Behind the air slots of a lamp enclosure, something must stop direct light and straight probes but let about 25 m3/h of warm air through.

Datum: bench top at the middle of the slotted wall's inner face; y along the wall, z up, x inward, in mm. The slots fill y ±57.5 and z 125 to 169, each 4 high, about 2,600 mm2 in total. The enclosure's side walls stand at y = ±64 and its roof at z = 198. The arc burns at x = 86, y = 16, z = 72. The live anode's top is at x = 86, z = 151, and needs 40 of air. Two standoffs, 7.1 across, sit in the slotted wall at y = -52 and 38, z = 109. A lamp can burst, and its splinters should be caught too.

The piece joins the slotted wall for good and comes away with it. Make 600 a year.

Light travels straight and air doesn't, so I put a trough before the slots and let the air come over its lip. It is laser-cut from 1.2 mm DC01 steel with two bends, welded to the wall by its foot and coated together with it.

The trough's floor is at z = 120, 5 mm under the lowest slot, and its lip at 174, 5 mm over the highest. The arc burns 102 mm below the lip, so no direct ray comes down into a slot. A level probe meets the upright sheet. A thin one pushed upwards over the lip passes nearly 40 mm above the anode, a little under the air it needs; a lip 2 mm higher, at 176, would put that right.

The channel is 20 mm deep and 127 mm long: 2,540 mm2, about the slots' own area, so it hardly throttles the flow. A deeper one would only come nearer the anode, which now has well over 40 mm.

The ends stay open and stop 0.5 mm from the side walls, which close them. Two 8 mm holes in the foot clear the standoffs.

The part in OpenSCAD (millimetres):

```openscad
// Exhaust baffle. A trough before the slots, higher than all of them.
// The brief's datum lies at x = 297.8, y = -118, z = 76 here, and x runs outward; y and z run as in the brief.

$fn = 96;

HALF_W = 305;
GAP = 0.5;
THIN = 1.2;
HATCH_LOW = 176;  // the standoffs sit 9 above this
HOUSE_X = [163, HALF_W - THIN - 6];  // 40 of air round the anode, for the igniter's 30 kV
HOUSE_Y = [-182, -54];
SIDE_SCREWS = [for (y = [-170, -80]) [y, HATCH_LOW + 9]];
BAFFLE_GAP = 20;
BAFFLE_Z = [177, 196, 250];  // foot, floor, lip
eps = 0.01;

x = HOUSE_X[1];
foot = BAFFLE_Z[0];
floor_z = BAFFLE_Z[1];
lip = BAFFLE_Z[2];

// Points of an arc about c, from angle a to angle b.
function arc(c, r, a, b, steps = $fn / 4) =
    [for (i = [0 : steps]) c + r * [cos(a + (b - a) * i / steps), sin(a + (b - a) * i / steps)]];

// Folded sheet in x and z, with an inside bend radius of THIN.
module profile() {
    inner = THIN;
    outer = 2 * THIN;
    low_bend = [x - outer, floor_z - outer];
    high_bend = [x - BAFFLE_GAP + inner, floor_z + inner];

    polygon(concat(
        [[x, foot]],
        arc(low_bend, outer, 0, 90),
        arc(high_bend, inner, 270, 180),
        [[x - BAFFLE_GAP, lip], [x - BAFFLE_GAP - THIN, lip]],
        arc(high_bend, outer, 180, 270),
        arc(low_bend, inner, 90, 0),
        [[x - THIN, foot]]
    ));
}

difference() {
    translate([0, HOUSE_Y[1] - GAP, 0])
        rotate([90, 0, 0])
            linear_extrude(HOUSE_Y[1] - HOUSE_Y[0] - 2 * GAP)
                profile();

    for (s = SIDE_SCREWS)
        translate([x + eps, s[0], s[1]])
            rotate([0, -90, 0])
                cylinder(d = 8, h = THIN + 2 * eps);
}
```
